Front half of a toy robot's right shoulder, the shell that joins arm to trunk. Datum: shoulder axis; X outward from the robot's middle, Y up, Z forward; the back half meets it at Z = 0 (mm).

- Turns in a Ø16.3 hole in the trunk's wall, against a thrust face at X 33.8.
- Stops at 90° each way on trunk ribs whose ends lie at Z −4, 10.4 to 13.5 above and below the axis.
- A rocking lever drives it through an O-ring, 7.5 × 1.5, slipping at about 65 mN·m. The lever's bore is Ø8 from X 20 to 21.8, then Ø10.2 to 27.5.
- Four 0.9 mm wires pass along the axis.
- The upper arm's eight-sided key, 14 × 26, centred 3.5 below the axis and tipped 22.5° front up, is held between a collar at X 54.6 and a dome of radius 14.8 at X 57.1.
- A lamp lens fills X 41.6 to 54.2, Y −7.4 to 15.5. Its ear, 1.3 thick, lies at (46.5, −12.5) from Z 9.
- Two 2.3 × 8 tapping screws come from behind through sleeves of the back half, which end at Z 9 at (46.5, −12.5) and at Z 0 at (46.5, 18.6). The back half's lip reaches to Z 0.6.
- 100,000 a year.

Everything on the axis can be halved at Z = 0, so the post is moulded as half of the ABS shell, and no separate axle is needed.

From the inside out, the half post has a 3.9 mm radius under the O-ring, 5 mm in the lever's bore, a 10 mm flange against the thrust face and an 8 mm journal in the trunk's wall. Between spigot and lever the 1.5 mm cord has 1.2 mm, a squeeze of a fifth. A lug, 8 mm wide and reaching 13.5 mm, points forward from the flange and lands on the stop ribs. A 5.2 mm bore carries the wires.

At the outer end a 2.2 mm wall surrounds half of the arm's key with 0.04 mm play, so the arm can't turn in its seat. A round pocket takes the dome.

The shell is 1.3 mm thick, except round the dome's pocket. Above and in front of it, near X 57, Y 10, Z 11, solid ABS would be over 5 mm thick, four times the wall, and would leave a sink mark in the visible face. So a slot 2 mm wide along X, from X 57 and from Y −6 to 11.5, is cored there from the pocket's roof, drawn along Z behind a rim at the pocket's mouth, and ends 1.3 mm under the skin. Beside it, where the wall round the key meets the skin, a little over 3 mm is left, which can still sink slightly. The lens window has a raised rim. One screw boss stops at Z 10.3 and so clamps the lens's ear as well; the second meets the back half at Z = 0.

CAD program (CadQuery, mm):

```python
"""Shoulder front right: drawn as the left one, with X outward, and mirrored at the end, so that the finished piece lies at -X."""

import math
import cadquery as cq

WALL = 1.3
DRAFT = 1.5
PIN_DRAFT = 0.6
LEAD_IN = 0.3
BORE_DEEP = 12  # of a boss
LIP = 0.6  # stepped lip in each seam
SEAM_PLAY = 0.1
REACH = 1.3  # how far a hollow runs past its parting
BURIED = 0.85  # ribs and bosses end this far under the skin
PLAY = 0.15  # round lenses and trapped pieces
RUN = 0.2  # running clearance on a diameter
PILOT_D = 1.84
BOSS_D = 4.6
LEVER_X = 16.5  # inner face of another lever, on the robot's leg, which rocks the shoulder's lever; LEVER_T is its thickness
LEVER_T = 3.2
EAR_T = 1.3  # a lens's fixing ear
SHOULDER = ((38.3, -21, 20.5, 20.5, 19, 2.3), (40.2, -23.3, 22.8, 22.5, 21, 2.3), (47, -23.6, 23.5, 23.5, 21.8, 2.3), (54, -22.5, 22, 22, 20, 2.3),
            (59, -20.3, 18.5, 19, 17, 2.2), (62.5, -14, 14, 13.5, 12, 2.2))
SHOULDER_WINDOW = ((46, -7.4), (50.6, -4), (53.8, 5), (54.2, 11.5), (51, 15.5), (44.6, 15.5), (41.8, 12.5), (41.6, -3))
SHOULDER_RIDGE = ((42, 12), (53.5, 12), (52, 27), (43.5, 27))
SHOULDER_HEEL = ((41.5, -27), (51, -27), (51.5, -13), (41.5, -13))
SHOULDER_BAND = ((55.2, -6), (57.6, -6), (57.6, 25), (55.2, 25))
SHOULDER_LENS_Z = 9
SHOULDER_SCREWS = ((46.5, -12.5, SHOULDER_LENS_Z), (46.5, 18.6, 0))
DOME_DROP = 3.5  # the upper arm's dome lies this far under the shoulder's axis
DOME_X = 57
DOME_R = 15
POST_R = 5
POST_BORE = 2.6
POST_END = LEVER_X + LEVER_T + 0.3
POST_FLANGE = (30.3, 33.5, 10)  # from, to, radius
JOURNAL_R = 8  # where the post passes the trunk's wall
O_RING = (7.5, 1.5)  # bore, cord; squeezed by a fifth between the post's spigot and the lever's hub
SPIGOT_R = POST_R + RUN / 2 - 0.8 * O_RING[1]
SHOULDER_LEVER_T = 1.8
GLAND = 2.2
POST_STEP = POST_END + SHOULDER_LEVER_T + GLAND
STOP_LUG = (13.5, 4)  # on the post's flange: reach, half its width
ARM_KEY = (7, 13)  # half its height and half its length
KEY_WALL = 2.2  # of the shoulder, round that key
ROOF_SLOT = (2, -6, 11.5)  # in the roof of the dome's pocket, where solid ABS would sink: width along X, from and to along Y
ARM_LEAN = 22.5


def blended(rows, count=240):
    """Many rows on curves that pass through the given ones and never overshoot them."""
    steps = [math.hypot(b[0] - a[0], max(abs(v - u) for u, v in zip(a[1:4], b[1:4]))) for a, b in zip(rows, rows[1:])]
    rates = [[(v - u) / h for u, v in zip(a, b)] for a, b, h in zip(rows, rows[1:], steps)]
    slopes = [rates[0], *([2 * p * q / (p + q) if p * q > 0 else 0 for p, q in zip(a, b)] for a, b in zip(rates, rates[1:])), rates[-1]]
    out = []
    for i in range(count):
        s, k = i * sum(steps) / (count - 1), 0
        while k < len(steps) - 1 and s > steps[k]:
            s, k = s - steps[k], k + 1
        t, h = s / steps[k], steps[k]
        out.append([(1 + 2 * t) * (1 - t) ** 2 * a + t * (1 - t) ** 2 * h * p + t * t * (3 - 2 * t) * b + t * t * (t - 1) * h * q
                    for a, b, p, q in zip(rows[k], rows[k + 1], slopes[k], slopes[k + 1])])
    return out


def summed(steps):
    """The running total of the steps, from 0."""
    run = [0]
    for step in steps:
        run.append(run[-1] + step)
    return run


def between(rows, marks, mark):
    """The row at a mark, on the straight line between its two neighbours."""
    k = min(max(sum(m <= mark for m in marks) - 1, 0), len(rows) - 2)
    t = min(max((mark - marks[k]) / (marks[k + 1] - marks[k]), 0), 1)
    return [u + (v - u) * t for u, v in zip(rows[k], rows[k + 1])]


def sunk(rows, depth):
    """The rows of the surface that lies depth under the given one, or over it if depth is negative."""
    marks, pick = [r[0] for r in rows], min if depth > 0 else max
    first = marks[0] + depth
    last = marks[-1] - depth
    out = []
    for i in range(160):
        s = first + (last - first) * (1 - math.cos(math.pi * i / 159)) / 2
        near = [(between(rows, marks, s + depth * math.sin(t * math.pi / 40)), depth * math.cos(t * math.pi / 40)) for t in range(-20, 21)
                if depth > 0 or marks[0] - 1e-6 <= s + depth * math.sin(t * math.pi / 40) <= marks[-1] + 1e-6]
        out.append([s, -pick(-r[1] - d for r, d in near), pick(r[2] - d for r, d in near), pick(r[3] - d for r, d in near), between(rows, marks, s)[4]])
    return out


def arch(row, base, lean, tilt):
    """Half a superellipse that stands on the plane Z = base; it leans in by lean, and its plane by tilt, for draft."""
    s, a0, a1, high, n = row
    middle, half, high = (a0 + a1) / 2, (a1 - a0) / 2, high - base
    lean = min(lean * high, 0.5 * half)
    fine = []
    for k in range(201):
        turn = k * math.pi / 200
        rise = math.sin(turn) ** (2 / n) if 0 < k < 200 else 0
        fine.append((middle + (half - lean * rise) * math.copysign(abs(math.cos(turn)) ** (2 / n), math.cos(turn)), high * rise))
    run = summed(math.dist(p, q) for p, q in zip(fine, fine[1:]))
    spots = [between(fine, run, run[-1] * k / 12) for k in range(13)]
    ways = [cq.Vector(way * high * tilt, -lean, way * high).normalized() * (run[-1] / 12) for way in (1, -1)]
    return cq.Edge.makeSpline([cq.Vector(s + tilt * (z + base), a, z + base) for a, z in spots], tangents=ways, parameters=list(range(13)), scale=False)


def closed(faces):
    return cq.Solid.makeSolid(cq.Shell.makeShell(faces)).fix()


def flat_face(edges):
    return cq.Face.makeFromWires(cq.Wire.assembleEdges(edges))


def form(depth=0, base=None):
    """The front half of the shoulder's body, lofted through rows (place, from, to across it, below, above the parting, fullness).
    With a depth: the surface so far under the skin, which reaches past the parting; a negative depth stands proud."""
    fine = blended([(r[0], r[1], r[2], r[4], r[5]) for r in SHOULDER])
    fine = sunk(fine, depth) if depth else fine
    base = base if base is not None else -REACH if depth > 0 else 0
    run = summed(math.hypot(b[0] - a[0], max(abs(v - u) for u, v in zip(a[1:4], b[1:4]))) for a, b in zip(fine, fine[1:]))
    count = min(max(round(run[-1] / 4), 14), 30)
    picked = [between(fine, run, run[-1] * k / (count - 1)) for k in range(count)]
    slope, arches = math.tan(math.radians(DRAFT)), []
    for k, row in enumerate(picked):
        a, b = picked[max(k - 1, 0)], picked[min(k + 1, count - 1)]
        steep = min(math.hypot(1, max(abs(b[1] - a[1]), abs(b[2] - a[2])) / (b[0] - a[0])), 4)
        tilt = slope * (1 - 2 * (row[0] - picked[0][0]) / (picked[-1][0] - picked[0][0]))
        arches.append(cq.Wire.assembleEdges([arch(row, base, slope * steep, tilt)]))
    skin = next(face for face in cq.Solid.makeLoft(arches).Faces() if face.geomType() != "PLANE")
    for k in range(1, 20):  # even spans along the skin
        skin._geomAdaptor().InsertVKnot(k / 20 + 0.003, 1, 1e-9)
    edges = sorted(skin.Edges(), key=lambda e: abs(e.positionAt(0.5).z - base))
    chords = [cq.Edge.makeLine(e.startPoint(), e.endPoint()) for e in edges[2:]]
    ends = [flat_face([e, c]) for e, c in zip(edges[2:], chords)]
    return cq.Workplane(obj=closed([skin, flat_face([*edges[:2], *chords]), *ends]))


def outline(points, z, grow, radius):
    """The edges of a polygon at height z, moved outward by grow, with rounded corners."""
    spots = [cq.Vector(x, y, z) for x, y in points]
    if sum(a.cross(b).z for a, b in zip(spots, spots[1:] + spots[:1])) < 0:
        spots.reverse()
    ways = [(b - a).normalized() for a, b in zip(spots, spots[1:] + spots[:1])]
    out = [cq.Vector(w.y, -w.x, 0) for w in ways]
    spots = [p + (out[k - 1] + out[k]) * (grow / (1 + out[k - 1].dot(out[k]))) for k, p in enumerate(spots)]
    lengths = [(b - a).Length for a, b in zip(spots, spots[1:] + spots[:1])]
    corners = []
    for k, p in enumerate(spots):
        bend = ways[k - 1].getAngle(ways[k])
        cut = min(radius * math.tan(bend / 2), 0.46 * lengths[k - 1], 0.46 * lengths[k])
        corners.append((p - ways[k - 1] * cut, p + (ways[k] - ways[k - 1]).normalized() * (cut * math.tan(bend / 4)), p + ways[k] * cut))
    edges = []
    for a, b in zip(corners, corners[1:] + corners[:1]):
        if radius:
            edges.append(cq.Edge.makeThreePointArc(*a))
        edges.append(cq.Edge.makeLine(a[2], b[0]))
    return edges


def prism(points, z0, z1, radius=0, grow=0, draft=DRAFT, level=None):
    """A polygon drawn from z0 to z1, narrowing by the draft; it has its given size at z0, or at level."""
    slope = math.tan(math.radians(draft)) * math.copysign(1, z1 - z0)
    low, high = (outline(points, z, grow - slope * (z - (z0 if level is None else level)), radius) for z in (z0, z1))
    if radius and all(abs(e.radius() - radius) < 1e-6 for e in low + high if e.geomType() == "CIRCLE"):  # every corner has room for the full radius
        return prism(points, z0, z1, 0, grow, draft, level).edges("not #Z").fillet(radius)
    sides = []
    for a, b in zip(low, high):
        if a.geomType() == "LINE":
            corners = [a.startPoint(), a.endPoint(), b.endPoint(), b.startPoint()]
            sides.append(cq.Face.makeFromWires(cq.Wire.makePolygon(corners, close=True)))
        else:
            sides.append(cq.Face.makeRuledSurface(a, b))
    return cq.Workplane(obj=closed([flat_face(low), flat_face(high), *sides]))


def box(x0, x1, y0, y1):
    return ((x0, y0), (x1, y0), (x1, y1), (x0, y1))


def turned(profile, angle=360):
    """A profile of (radius, place) turned about the X axis; by 180 degrees, only the half in front of the parting."""
    return cq.Workplane("XY").polyline([(s, r) for r, s in profile]).close().revolve(angle, (0, 0, 0), (1, 0, 0))


def relief(high, patches):
    """Raised panels: what the patches cover of a body, high above its skin."""
    return form(-high).intersect(patches)


def rebate():
    """The outline of a body on its parting, inside the skin, drawn as the rebate of a seam."""
    flat = form(WALL / 2 - SEAM_PLAY / 2, base=0).faces("<Z").val()
    return cq.Workplane(obj=cq.Solid.extrudeLinear(flat.translate(cq.Vector(0, 0, -0.5)), cq.Vector(0, 0, LIP + SEAM_PLAY + 0.5)))


def within(inside, features):
    """Ribs and bosses, cut off where they are buried in the wall."""
    beyond = cq.Workplane("XY", origin=(-250, -200, 0.3)).box(500, 500, 80, centered=False).cut(inside)
    return features.cut(beyond)


def rib(x0, x1, y0, y1, top, root=45):
    """A rib of that size at its top, which thickens toward the wall."""
    return prism(box(x0, x1, y0, y1), root, top, draft=PIN_DRAFT, level=top)


def bore(x, y, d, level, deep=BORE_DEEP):
    """A blind hole with a lead-in, d across at its mouth on that level, which narrows inward."""
    profile = ((0, -0.5), (d / 2 + LEAD_IN + 0.5, -0.5), (d / 2, LEAD_IN), (d / 2 - deep * math.tan(math.radians(PIN_DRAFT)), deep), (0, deep))
    return cq.Workplane("XZ", origin=(x, y, level)).polyline(profile).close().revolve(360, (0, 0, 0), (0, 1, 0))


def boss(x, y, level):
    """A screw boss that stands from the wall to the level of the joint."""
    high = 45 - level
    wide = BOSS_D / 2 + high * math.tan(math.radians(PIN_DRAFT))
    return cq.Workplane(obj=cq.Solid.makeCone(BOSS_D / 2, wide, high, cq.Vector(x, y, level))).cut(bore(x, y, PILOT_D, level))


def lens_window(window, radius, foot):
    return prism(window, foot - 0.5, 45, radius, PLAY, 1, foot + 10)


def dome_pocket(grow=0):
    floor = prism(box(DOME_X - 0.2 - grow, 70, -30, 30), 0, 25, draft=PIN_DRAFT)
    rod = cq.Workplane("YZ", origin=(50, -DOME_DROP, 0)).circle(DOME_R + 0.25 + grow).extrude(18)
    return rod.intersect(floor.union(floor.mirror("XY")))


def shoulder_inside(depth):
    pocket_wall = prism(box(DOME_X - KEY_WALL + WALL - depth, 70, -DOME_DROP - DOME_R - depth, DOME_R + depth - DOME_DROP), 30, -2, 0, 0.2, PIN_DRAFT, 0)
    return form(depth).cut(pocket_wall)


def arm_key(x0, x1, grow=0):
    """The long eight-sided key of the upper arm, along X. Its slanted sides draw out of the moulds of both arm and shoulder, which part ARM_LEAN apart."""
    high, long = (size + grow for size in ARM_KEY)
    flat = high * math.tan(math.radians(ARM_LEAN))
    tip = high - (long - flat) * math.tan(math.radians(ARM_LEAN + 1))
    points = ((tip, -long), (high, -flat), (high, flat), (tip, long), (-tip, long), (-high, flat), (-high, -flat), (-tip, -long))
    return cq.Workplane("YZ", origin=(x0, 0, 0)).polyline(points).close().extrude(x1 - x0)


def post_bore():
    bore_r = JOURNAL_R - 2
    return turned(((0, POST_END - 1), (POST_BORE, POST_END - 1), (POST_BORE, POST_FLANGE[0] + 2), (bore_r, POST_FLANGE[0] + 2.2), (bore_r, 43), (0, 43)))


def key_seat():
    """The seat of the upper arm's key."""
    key = arm_key(DOME_X - KEY_WALL - 1, DOME_X + 1, 0.04)
    return key.rotate((0, 0, 0), (1, 0, 0), -ARM_LEAN).translate((0, -DOME_DROP, 0))


def roof_slot():
    """Cores the front half over the dome's pocket, up to the wall under the skin; it draws out through the pocket, and a rim at the mouth hides it."""
    wide, low, high = ROOF_SLOT
    return form(WALL).intersect(prism(box(DOME_X, DOME_X + wide, low, high), 0, 25, draft=PIN_DRAFT))


def patch(points, r=1):
    return prism(points, -1, 30, r, 0, 2, 15)


def make_shoulder_front_left():
    x0, x1, r = POST_FLANGE
    plain_seam = prism(box(30, 41.5, -30, 30), -3, 3, draft=0)  # the wall that carries the post has no lip
    post = turned(((0, POST_END), (SPIGOT_R - LEAD_IN, POST_END), (SPIGOT_R, POST_END + LEAD_IN), (SPIGOT_R, POST_STEP), (POST_R, POST_STEP), (POST_R, x0),
                   (r, x0 + 0.1), (r, x1 - 0.1), (JOURNAL_R, x1), (JOURNAL_R, 39.5), (0, 39.5)), 180)
    stop_lug = prism(box(x0 + 0.1, x1 - 0.1, -STOP_LUG[1], STOP_LUG[1]), JOURNAL_R - 1, STOP_LUG[0], draft=PIN_DRAFT, level=r)
    buried = shoulder_inside(BURIED)
    lens_boss, seam_boss = (boss(x, y, level + EAR_T * bool(level)) for x, y, level in SHOULDER_SCREWS)
    return (
        form()
        .union(relief(1.0, patch(SHOULDER_RIDGE).union(patch(SHOULDER_HEEL))))
        .union(relief(0.6, patch(SHOULDER_BAND, 0.5)))
        .union(relief(1.5, prism(SHOULDER_WINDOW, 8, 30, 4, 1.6, 2, 20)))
        .union(post)
        .union(stop_lug)
        .cut(shoulder_inside(WALL))
        .union(within(buried, rib(39, 40.6, -r - 1, r + 1, 0)))  # backs the post
        .cut(rebate().cut(dome_pocket(KEY_WALL + 0.1)).cut(plain_seam))
        .union(within(buried, lens_boss.union(seam_boss)))
        .cut(lens_window(SHOULDER_WINDOW, 3, SHOULDER_LENS_Z))
        .cut(post_bore())
        .cut(key_seat())
        .cut(dome_pocket())
        .cut(roof_slot())
    )


result = make_shoulder_front_left().mirror("YZ")
```
